- Passes the drive from a reduction gear to the main brush of a cleaning robot, and bridges the distance between them.
- All heights are from the gear case's motor face.
- Pin: fixed steel, 2 mm, free between a post that ends at 2.8 mm and a cover at 14 mm.
- Driver: 12 teeth, module 0.6, shift +0.3, toothed from 7.8 to 13.5 mm, 14.4 mm away.
- Driven gear: 26 teeth, module 0.6, shift +0.3, toothed from 8.6 to 13.3 mm, 18.6 mm away on the opposite side.
- The brush takes 0.055 N·m at 1,200 rpm, and 0.2 N·m in a jam.
- Closed case, no service for 1,100 hours.
- 60,000 a year.

Both centre distances fit one gear: 36 teeth of module 0.6 with a shift of −0.3, which offsets the +0.3 of its two partners. It turns at 1,200 × 26 / 36 = 867 rpm.

In a jam each mesh carries 0.2 / 0.0078 = 26 N. The teeth are 4.7 mm wide, like those of the driven gear, and see about 26 / (4.7 × 0.6 × 0.28) = 33 MPa; the form factor is as low as 0.28 because the negative shift and the thinning slim their roots. They bend one way and then the other in every turn, so the margin in acetal is wanted.

With its partners on opposite sides, both forces push the gear the same way: 51 N on the pin. The hub is therefore 10.8 mm long, which limits how far the gear can tilt. It fills the space between post and cover but for 0.4 mm.

A recess leaves a 2.2 mm web between hub and rim, so that the moulding cools evenly. The bore is drafted from both ends. It is narrowest in the middle, and the teeth sit above that, so the gear leans by the draft of 0.5° and only the upper 5.4 mm bears on the pin: 51 / (2 × 5.4) = 4.7 MPa in a jam, which acetal stands. At the working load it is 1.3 MPa at 0.09 m/s. Dry, the bore would wear by some tenths of a millimetre in 1,100 hours, so pin and bore must be greased at assembly.

CAD program (CadQuery, mm):

```python
"""Idler gear."""

import math
import cadquery as cq

DRAFT = 0.5
RUN = 0.1  # a journal is this much smaller than its bore
IDLER_WHEEL = (0.6, 36, -0.3)
PRESSURE_ANGLE, THINNING = 20, 0.08  # each tooth is thinned by this share of its module
GEAR_PIN = 2
GEAR_FOOT, GEAR_TOP = 3, 13.8


def sin(angle):
    return math.sin(math.radians(angle))


def cos(angle):
    return math.cos(math.radians(angle))


def tan(angle):
    return math.tan(math.radians(angle))


def polar(radius, angle):
    return radius * cos(angle), radius * sin(angle)


def teeth(gear, z0, z1):
    """Involute teeth. A pinion has a tooth on its x axis, a wheel a gap."""
    module, count, shift = gear
    pitch = module * count / 2
    base, tip, root = pitch * cos(PRESSURE_ANGLE), pitch + module * (1 + shift), pitch - module * (1.25 - shift)
    start = max(base, root)

    def involute(angle):
        return math.tan(angle) - angle

    def half(r):
        thick = (math.pi / 2 + 2 * shift * tan(PRESSURE_ANGLE) - THINNING) / count
        return math.degrees(thick + involute(math.radians(PRESSURE_ANGLE)) - involute(math.acos(min(base / r, 1))))

    step, flank = 360 / count, (start + tip) / 2
    first = step * (shift < 0) / 2
    outline = cq.Workplane("XY", origin=(0, 0, z0)).moveTo(*polar(start, first - half(start)))
    for k in range(count):
        middle = first + step * k
        outline = (
            outline.threePointArc(polar(flank, middle - half(flank)), polar(tip, middle - half(tip)))
            .lineTo(*polar(tip, middle + half(tip)))
            .threePointArc(polar(flank, middle + half(flank)), polar(start, middle + half(start)))
            .threePointArc(polar(root - 0.1 * module, middle + step / 2), polar(start, middle + step - half(start)))
        )
    return outline.close().extrude(z1 - z0)


def bore(d, z0, z1, lead=0.3, draft=DRAFT):
    """A round hole from its mouth at z0, which has a lead-in, to z1."""
    tip, way = d / 2 - abs(z1 - z0) * tan(draft), math.copysign(lead, z1 - z0)
    return (
        cq.Workplane("XZ")
        .polyline([(0, z0), (d / 2 + lead, z0), (d / 2, z0 + way), (tip, z1), (0, z1)])
        .close()
        .revolve(360, (0, 0, 0), (0, 1, 0))
    )


recess = cq.Workplane("XY", origin=(0, 0, 10.8)).circle(16.4 / 2).circle(4.6 / 2).extrude(GEAR_TOP - 0.5 - 10.8)
hub = cq.Workplane("XY", origin=(0, 0, GEAR_FOOT)).circle(4.6 / 2).extrude(GEAR_TOP - GEAR_FOOT)

gear = teeth(IDLER_WHEEL, 8.6, GEAR_TOP - 0.5).cut(recess).union(hub)
for end in (GEAR_FOOT, GEAR_TOP):
    gear = gear.cut(bore(GEAR_PIN + RUN + 0.09, end, (GEAR_FOOT + GEAR_TOP) / 2, 0.2))

result = gear
```
